The forearm of a desktop robot arm is rolled by a hobby servo that stands inside the elbow housing, and this piece holds it there. Taking the elbow axis as datum, the servo's axis runs forward 20.5 mm above it, and its ears bear from behind on a plane 21 mm to the rear. The case is 40 x 20.5 mm with its axis 9.5 mm from one end, long end up; the 4.5 mm ear holes are 49 x 10 mm apart. On the front of the ears a rib 1.5 mm thick runs 5 mm out from the middle of each end of the case, and needs a slot. It goes in from the rear with a 20 mm horn already on its output, and has to shift slightly to find the forearm's axis before it is fixed. The housing's side walls are 37 mm apart inside, each with two 3.4 mm holes 25 mm to the rear, at heights of 12.2 and 20.7 mm. Stall torque reaches 2.5 N m. Quantity: 1,500 a year.

The servo needs an upright face across the housing, and the holes offered are in the side walls. So the piece is a plate with two tabs folded to the rear, 37 mm over their outsides, to fit between the walls. It is laser cut from 2 mm 5052.

The window is 41.5 x 21.2 mm. A 20 mm horn passes through it, and the case can settle by the 0.25 mm each way that its ear holes leave round M4 screws. The plate stands from 2.5 to 60 mm above the datum, which leaves at least 2 mm of metal beyond the ear screws.

Those four holes are tapped M4 in the sheet, so the screws can be tightened last, from behind, with no nuts in front. At stall each end's pair takes 2.5 / 0.049 = 51 N. The tabs are 15.5 mm high, each with two M3 threads for screws from outside. The tabs' 2.5 mm tapping holes start only 0.75 mm from the bends, which would pull them out of shape if they were lasered in the flat. So they are drilled after folding, and all threads are cut then.

The part in FreeCAD (millimetres):

```python
"""Roll servo plate. Stands across the elbow box on two tapped tabs; origin on the elbow axis."""

import FreeCAD as App
import Part
from FreeCAD import Vector

ROLL_Z = 20.5  # the tube's axis above the elbow
T = 2
BEND_R = 2  # one thickness, the least that 5052 bears
BEND = BEND_R + T
SERVO_L, SERVO_W, SERVO_AXIS = 40, 20.5, 9.5
SERVO_MID = SERVO_AXIS - SERVO_L / 2
EAR_PITCH = (49, 10)
SERVO_HOLES = [(SERVO_MID + i * EAR_PITCH[0] / 2, j * EAR_PITCH[1] / 2) for i in (-1, 1) for j in (-1, 1)]
SERVO_WINDOW = (SERVO_L + 1.5, SERVO_W + 0.7)
BOX_W = 41
MOUNT_Y, MOUNT_TOP, MOUNT_BOTTOM = 19, 60, 2.5  # front face and outline of the roll servo's plate
TAB_Z, TAB_REAR = (9, 24.5), 29.5  # its two folded tabs
MOUNT_SCREWS = [(25, 12.2), (25, 20.7)]


def both_sides(*corners):
    """An outline that is symmetric about its Y axis, from the corners of its +X half."""
    points = [Vector(x, y, 0) for x, y in corners]
    points += [Vector(-x, y, 0) for x, y in reversed(corners)]
    return Part.Face(Part.makePolygon(points + points[:1]))


def fold(centre, height, radius=BEND_R, thickness=T):
    """A right-angle bend about the upright axis through centre, between +X and -Y."""
    outer = radius + thickness
    ring = Part.makeCylinder(outer, height, centre).cut(Part.makeCylinder(radius, height, centre))
    return ring.common(Part.makeBox(outer, outer, height, centre - Vector(0, outer, 0)))


def slot(length, width, height):
    """A round-ended slot along X, centred on the origin in X and Y."""
    r = width / 2
    x = length / 2 - r
    edges = [
        Part.LineSegment(Vector(-x, -r, 0), Vector(x, -r, 0)).toShape(),
        Part.Arc(Vector(x, -r, 0), Vector(x + r, 0, 0), Vector(x, r, 0)).toShape(),
        Part.LineSegment(Vector(x, r, 0), Vector(-x, r, 0)).toShape(),
        Part.Arc(Vector(-x, r, 0), Vector(-x - r, 0, 0), Vector(-x, -r, 0)).toShape(),
    ]
    return Part.Face(Part.Wire(edges)).extrude(Vector(0, 0, height))


def servo_seat():
    """Window, rib slots and M4 holes for a standard servo.

     Each strips at about 2100 N and carries 25 N: tighten to 0.8 N m, which is 1000 N."""
    length, width = SERVO_WINDOW
    depth = T + 2
    window = Part.makeBox(length, width, depth, Vector(SERVO_MID - length / 2, -width / 2, -1))
    window = window.makeFillet(0.8, [e for e in window.Edges if abs(e.BoundBox.ZLength - depth) < 0.01])
    ribs = slot(SERVO_L + 11, 2.2, depth).translated(Vector(SERVO_MID, 0, -1))
    holes = [Part.makeCylinder(4 / 2, depth, Vector(x, y, -1)) for x, y in SERVO_HOLES]
    return window.fuse([ribs] + holes)


wide, root, (low, high) = BOX_W / 2 - T, MOUNT_Y + BEND, TAB_Z
half = wide - BEND

upright = App.Rotation(Vector(1, 0, 0), 90)
plate = both_sides((9.5, MOUNT_BOTTOM), (half, low), (half, MOUNT_TOP - 3), (half - 3, MOUNT_TOP))
plate = plate.extrude(Vector(0, 0, T))
plate.Placement = App.Placement(Vector(0, MOUNT_Y + T, 0), upright)
seat = servo_seat()
seat.Placement = App.Placement(Vector(0, MOUNT_Y + T, ROLL_Z), upright * App.Rotation(Vector(0, 0, 1), -90))
plate = plate.cut(seat)

bend = fold(Vector(half, root, low), high - low)

# tabs
tab = Part.makeBox(T, TAB_REAR - root, high - low, Vector(wide - T, root, low))
tab = tab.makeFillet(3, [e for e in tab.Edges if e.CenterOfMass.y > TAB_REAR - 0.01 and e.Length < T + 0.01])
for y, z in MOUNT_SCREWS:
    tab = tab.cut(Part.makeCylinder(3 / 2, T + 2, Vector(wide - T - 1, y, z), Vector(1, 0, 0)))

folded = [bend, tab]
folded += [s.mirror(Vector(0, 0, 0), Vector(1, 0, 0)) for s in folded]

result = plate.fuse(folded).removeSplitter()
Part.show(result)
```
